The last link of a gripper's finger carries the exchangeable fingertip. Its datum is the pivot nearer the work, with x away from the work and y toward the tip's end, in mm. A second pivot lies at x = 17.4, y = -6. Both have hardened pins of 4. The forks round them are 23 wide at the first, shared with a torsion spring, and 12.4 at the second. The fingertip's back is flat and lies on x = -0.3; it has two M3 threads, 5.5 deep, at y = 16.2 and 26.2. One end of the spring, of 0.7 wire, is bent toward the carrier's +z side, 8 from the first pivot on the line to the second. The work pushes the fingertip with up to 274 N, at worst at y = 49. Both pivots run dry for two million grips. 6,000 pieces a year.

The narrower fork sets the thickness: 12 mm leaves 0.2 a side. The part is a flat outline, milled from 6061-T6 plate.

From the two pivots an arm 8 deep rises behind the fingertip. With 274 N at y = 49, the weakest place is the lower screw hole: 274 × 33 = 9,040 N mm there gives about 128 MPa, even if the fingertip adds nothing. The alloy yields at about 275.

The screws go in from the back, so the gripping side stays free. Their heads sink into counterbores 3 deep, and M3 × 10 screws then reach 5 mm into the fingertip without coming through.

Both pivot holes are reamed to 5.5 for polymer sleeves, as aluminium on a dry pin would wear. The eyes are 10 across, which leaves walls of 2.25. A blind hole of 1 mm, 4 deep, anchors the spring.

CAD program (OpenSCAD, mm):

```openscad
// Tip carrier. The datum, the pivot nearer the work, lies here at x = 50.3, y = 104.8; the axes run the same way, and z = 0 is half the thickness.

$fn = 96;
eps = 0.01;

CLEAR = 3.4;            // M3 clearance
SCREW_HEAD = [6, 3];    // counterbore: diameter, depth

CRANK_PIN = [30.6, 55];
INNER_PIN = [13.2, 61];
CRANK_L = 31.5;
COUPLER_L = 48;
CRANK_TURN = -7;
FINGER_SPAN = [
    CRANK_L * cos(CRANK_TURN) - COUPLER_L * sin(CRANK_TURN),
    CRANK_L * sin(CRANK_TURN) + COUPLER_L * cos(CRANK_TURN)
];
TIP_PIN = INNER_PIN + FINGER_SPAN;
HEEL_PIN = CRANK_PIN + FINGER_SPAN;
EYE = 5;
TONGUE = 12;
PIVOT_BUSH = 5.5;
TIP_FOOT = 114;
TIP_BACK = 50;
TIP_TOP = 138;
TIP_THICK = 8;
TIP_FILLET = 3.5;
TIP_SCREWS = [121, 131];
SPRING_EYE = TIP_PIN + (HEEL_PIN - TIP_PIN) / norm(HEEL_PIN - TIP_PIN) * 8;
SPRING_HOLE = [1, 4];   // diameter, depth
DRILL_TIP = 140;


module bar(a, b, r) {
    hull()
        for (p = [a, b])
            translate(p) circle(r);
}

module round_inner(r) {
    offset(r = -r) offset(delta = r) children();
}

module round_outer(r) {
    offset(r = r) offset(delta = -r) children();
}

module tip_carrier_outline() {
    round_outer(TIP_FILLET) round_inner(TIP_FILLET) {
        bar(TIP_PIN, HEEL_PIN, EYE);

        // web, tangent to the heel eye
        hull() {
            translate(HEEL_PIN) circle(EYE);
            polygon([[TIP_BACK, TIP_PIN.y], HEEL_PIN, [TIP_BACK + TIP_THICK, TIP_FOOT]]);
        }

        // back
        translate([TIP_BACK, TIP_PIN.y])
            square([TIP_THICK, TIP_TOP - TIP_PIN.y]);
    }
}

module pivot_holes(points, d, width) {
    for (p = points)
        translate(p) cylinder(d = d, h = width + 2 * eps, center = true);
}

// Blind hole with a drill point, down from z = 0
module blind_hole(d, depth, tip = DRILL_TIP) {
    point = d / 2 / tan(tip / 2);
    rotate_extrude()
        polygon([[0, eps], [d / 2, eps], [d / 2, -depth], [0, -depth - point]]);
}

// Counterbored screw hole, in along -x from the face of the back
module screw_hole() {
    rotate([0, -90, 0]) {
        translate([0, 0, -eps]) cylinder(d = CLEAR, h = TIP_THICK + 2 * eps);
        translate([0, 0, -eps]) cylinder(d = SCREW_HEAD[0], h = SCREW_HEAD[1] + eps);
    }
}

module tip_carrier_holes() {
    pivot_holes([TIP_PIN, HEEL_PIN], PIVOT_BUSH, TONGUE);
    translate([SPRING_EYE.x, SPRING_EYE.y, TONGUE / 2])
        blind_hole(SPRING_HOLE[0], SPRING_HOLE[1]);
    for (y = TIP_SCREWS)
        translate([TIP_BACK + TIP_THICK, y, 0]) screw_hole();
}

difference() {
    linear_extrude(TONGUE, center = true) tip_carrier_outline();
    tip_carrier_holes();
}
```
